- Closes the rear of a belt housing and carries the cap that holds the screw's rear bearing.
- Datum: screw axis.
- Housing rim: 116 wide, from 62 above to 179 below, corners rounded to 5. M5 threads at 51 either side, 55 above, 88 and 172 below. Two 5 mm dowels, seen from the rear: 51 to the left and 110 below; 30 to the right and 56.5 above.
- Cap: pilot just under 47, four M4 screws on a 55 circle, entering from the rear.
- Load: about 1.8 kN from the belt, downward in the cover's plane.
- Comes off for belt changes, and the bearing must return to line. IP54.
- One per drive, 100 drives a year.

The belt pulls in the plane of the cover, where even a thin plate is stiff, so 4.76 mm of 6061 is enough. It still gives the cap's M4 screws nearly seven turns of thread.

What matters is where the bearing ends up. Two 5 mm dowels take the pull at 1,800 ÷ (2 × 19.6) = 46 N/mm² in shear, without help from friction. Their holes are reamed 0.03 over size so the cover comes off the pins, and their uneven places allow only one way round.

The blank is laser-cut to the housing's outline. The 47 mm bore, dowel holes and screw holes are then machined in one set-up, which ties the bearing to the dowels. Six countersunk M5 screws pull the rim shut, and the outer edge has a 1 mm chamfer. Bare metal with screws up to 143 mm apart wouldn't keep splashes out, and would miss IP54. So a 2 mm bead of non-hardening flange sealant runs round the rim, inside the screws and dowels, where the housing leaves it at least 3 mm. The cap's flange has little more than 1 mm inside its screws, and their holes run through into the belt room. There the sealant is spread over the flange's whole face, round every hole, and the four M4 screws take medium thread lock, which seals their threads. Sealant and thread lock are renewed whenever their joint is opened.

CAD program (CadQuery, mm):

```python
"""Belt cover."""

import cadquery as cq

CLEAR = {3: 3.4, 4: 4.5, 5: 5.5, 6: 6.6, 8: 9, 10: 11, 12: 13.5, 14: 15.5}  # ISO 273 medium
SUNK_HEAD = 2.24
SLIP = 0.03
LEAD_IN = 0.5
SIDES = (-1, 1)

BELT_HALF, BELT_TOP, BELT_BOTTOM = 58, 62, -179
BELT_CORNER = 5
COVER_SCREWS = [(side * 51, z) for side in SIDES for z in (55, -88, -172)]
COVER_DOWELS = [(51, -110), (-30, 56.5)]  # a 2 mm bead of flange sealant runs round the rim, inside screws and dowels
COVER_T, COVER_EDGE, CAP_PILOT = 4.76, 1, 47
CAP_SCREW_RADIUS = 27.5

cover = (
    cq.Workplane("YZ")
    .center(0, (BELT_TOP + BELT_BOTTOM) / 2)
    .rect(2 * BELT_HALF, BELT_TOP - BELT_BOTTOM)
    .extrude(COVER_T)
    .edges("|X")
    .fillet(BELT_CORNER)
    .faces("<X")
    .chamfer(COVER_EDGE)
)

# All holes are drilled from the face at x = 0; points on this plane are (z, y)
cover = (
    cover.copyWorkplane(cq.Workplane("ZY"))
    .pushPoints([(0, 0)])
    .cskHole(CAP_PILOT, CAP_PILOT + 2 * LEAD_IN, 90)
    .pushPoints([(z, y) for y, z in COVER_SCREWS])
    .cskHole(CLEAR[5], SUNK_HEAD * 5, 90)
    .pushPoints([(z, y) for y, z in COVER_DOWELS])
    .hole(5 + SLIP)
    .polarArray(CAP_SCREW_RADIUS, 45, 360, 4)
    .hole(4)  # open to the belt room: thread lock seals them, and sealant the cap's flange
)

result = cover
```
